Background: a bench cabinet of up to 23 kg, loaded, stands on four adjustable feet.

- Above: a steel plate with its underside 22 mm over the bench, carrying an M8 nut whose thread runs from 0.8 to 8.5 mm above that underside. Free height over the underside is 25 mm.
- Below: a rubber pad, 10 mm thick and tapering from 22 mm in diameter at the top to 18.5 at the bench, is stuck to the foot. Only the pad may touch the bench.
- The user turns the foot by hand to level the cabinet, by at least 5 mm, and the thread must stay fully engaged.
- Worst load: 113 N down, when the cabinet rocks on two feet.
- Wiped with mild detergent.
- Quantity: 8,000 a year.

The thread wants steel and the grip wants a shape that fingers can turn, so the foot is PA6 moulded over a bought M8 x 25 hexagon screw. The buried hexagon passes the turning torque without glue.

The head is 32 mm square with 6 mm corner facets for grip. A solid block would sink as it cools, so the underside is hollow with 3 mm walls. The pad sits in that hollow and holds the rim 1 mm above the bench before it is loaded. Its mean section is 319 mm². In rubber of 60 Shore A, with a modulus of about 5.7 MPa in this shape, it gives 113 x 10 / (319 x 5.7) = 0.6 mm at the worst load and leaves 0.4. At 50 Shore A, with about 3 MPa, it gives 1.2 mm and the rim touches. The pad must therefore be ordered at 60 Shore A or harder.

The screw head lies straight above the pad with 2.7 mm of nylon between. At 113 N the nylon there sees under 1 MPa. A 21 mm neck encloses the hexagon with about 3 mm of wall at its corners and meets the plate.

Screwed home, the thread stands 21 mm above the plate's underside. Run out 8 mm, it still reaches past the top of the nut.

CAD program (CadQuery, mm):

```python
"""Foot."""

from math import cos, radians, tan
import cadquery as cq

RAISED = 25
FOOT_W = 32
FOOT_FACET = 6
FOOT_HEAD = 13
FOOT_NECK = 21
STUD_Z = 18
FOOT_PLATE_T = 3
FOOT_WALL = 3
FOOT_RIM = 1


def turned(*points):
    """A solid of revolution about z from (radius, z) points."""
    return cq.Workplane("XZ").polyline(points).close().revolve(360, (0, 0, 0), (0, 1, 0))


def peg(d, root, tip, draft=0):
    return turned((0, root), (d / 2, root), (d / 2 - abs(tip - root) * tan(radians(draft)), tip), (0, tip))


def hex_chamfer(flats, z, way):
    return [(0.49 * flats, z), (0.59 * flats, z + way * 0.05 * flats)]


def hexagon(flats, z0, z1):
    return (
        cq.Workplane("XY", origin=(0, 0, z0))
        .polygon(6, flats / cos(radians(30)))
        .extrude(z1 - z0)
        .intersect(turned((0, z1), *hex_chamfer(flats, z1, -1), *hex_chamfer(flats, z0, 1)[::-1], (0, z0)))
    )


def foot_head(inset):
    width = FOOT_W - 2 * inset
    outline = cq.Sketch().rect(width, width).vertices().chamfer(FOOT_FACET - inset / 2)
    return (
        cq.Workplane("XY", origin=(0, 0, FOOT_RIM))
        .placeSketch(outline)
        .extrude(FOOT_HEAD - FOOT_RIM - inset, taper=1)
    )


def make_foot_stud():
    return hexagon(13, 0, 5.3).union(peg(8, 0, -25))


stud = make_foot_stud().rotate((0, 0, 0), (0, 1, 0), 180).translate((0, 0, STUD_Z))

result = (
    foot_head(0)
    .cut(foot_head(FOOT_WALL))
    .union(peg(FOOT_NECK, FOOT_HEAD - 1, RAISED - FOOT_PLATE_T, 1))
    .cut(stud)
)
```
